A servo's circuit board is held without screws: a stand on the bottom cover pushes it up against four fixed ribs. Something must sit between stand and board to take up the scatter in height. Sizes in mm, from the middle of the stand.
- Stand: a hollow rectangle of 6 x 10 with 0.9 walls; its top is 1.4 below the board when the case is closed.
- Board: flat, bare underside. Solder joints stand out in rows across it, 4.9 to one side and 5.6 to the other side of the 6 mm width.
- It must stay on the board while the board is fitted from below.
- It must stop the board from rattling in a car, in air of 0 to 40 °C. The motor beside the board gets hotter: its current is turned down from 65 °C, and to a quarter at 80 °C.
- 100,000 a year.

Moulded parts and a soldered board cannot be relied on to leave exactly 1.4 mm, so the filler has to be springy. Self-adhesive foam, 2 mm thick, is squeezed by 0.6 mm. If the gap opens by 0.3 mm, half of that squeeze is still there to hold the board while the foam is new. Foam kept squeezed in the motor's warmth stays thinner for good, and a soft polyethylene foam could lose the other half too. The pad is therefore cut from microcellular polyurethane foam with a compression set of at most 10% of its thickness at 70 °C. That costs up to 0.2 mm, and 0.1 mm of squeeze is left even with the gap opened.

The pad is 7 x 11 mm, which overlaps the stand by 0.5 mm all round and allows for a pad stuck on slightly off its place. Its long edges lie 3.5 mm from the middle, well inside both rows of solder joints. The adhesive holds it to the board during assembly. Rounded corners of 1 mm peel less readily than sharp ones, and a simple steel-rule die cuts the outline in one stroke.

The part in OpenSCAD (millimetres):

```openscad
// Board pad.

$fn = 96;

foam_size = [7, 11];
foam_thick = 2;
foam_r = 1;

linear_extrude(foam_thick)
    offset(r = foam_r)
        square([foam_size.x - 2 * foam_r, foam_size.y - 2 * foam_r], center = true);
```
